- Keeps a sliding aluminium yoke from rubbing on the anodised top of a cylinder barrel.
- Datum: the barrel's top face.
- Yoke: a straight groove in its underside, 2.3 mm wide, its ceiling 1.8 mm above the barrel. The yoke's underside is 0.5 mm above the barrel.
- End pieces close the groove at both ends, 71 mm apart. The strip is pushed in lengthwise from one end.
- The piston is guided in the bore as well, so the strip must not jam the yoke upward.
- Load: 170 N downward at worst, possibly all on one strip; up to 1.5 m/s with light loads.
- Greased, paper dust near by, -20 to 80 °C.
- Yearly need: 3,000.

The groove and its end pieces hold the strip on every side, so it needs no fastening and can be a plain extruded length. Acetal runs well on anodised aluminium with grease.

The section is 2 × 1.65 mm with 0.3 mm corner radii. It has 0.15 mm of play under the groove's ceiling, so the strip supports the yoke only when the yoke tips or sinks, and doesn't fight the piston's own guidance. It reaches 1.15 mm into the groove, and when the yoke rests on it, 0.35 mm still parts the metal faces.

With 170 N on one strip, the flat sole of about 1.4 × 70 mm carries 1.7 MPa. Both ends are cut at 45°, with the upper edge shorter, which leads the strip in under the yoke. Its longest edge is about 70.2 mm, so 0.8 mm is free between the end pieces. From 20 to 80 °C acetal grows about 0.5 mm over that length.

CAD program (OpenSCAD, mm):

```openscad
// Wear strip, along x with its sole down. The origin is its middle, 0.825 above the barrel's top face on which it lies.

$fn = 96;

WEAR_W = 2;
WEAR_L = 68.5;
WEAR_H = 1.65;  // 0.15 under the groove's ceiling, so that the piston never jams in the bore
WEAR_BEVEL = 45;
WEAR_R = 0.3;

module wear_section() {
    offset(r = WEAR_R)
        square([WEAR_W - 2 * WEAR_R, WEAR_H - 2 * WEAR_R], center = true);
}

// Side view between the slanted ends, twice as high as the strip
module wear_side() {
    run = WEAR_H * tan(WEAR_BEVEL);
    polygon([
        [-WEAR_L / 2 - run, -WEAR_H],
        [WEAR_L / 2 + run, -WEAR_H],
        [WEAR_L / 2 - run, WEAR_H],
        [-WEAR_L / 2 + run, WEAR_H]
    ]);
}

intersection() {
    rotate([90, 0, 90])
        linear_extrude(2 * WEAR_L, center = true)
            wear_section();

    // Both ends are cut aslant, and lead it in under the yoke
    rotate([90, 0, 0])
        linear_extrude(2 * WEAR_W, center = true)
            wear_side();
}
```
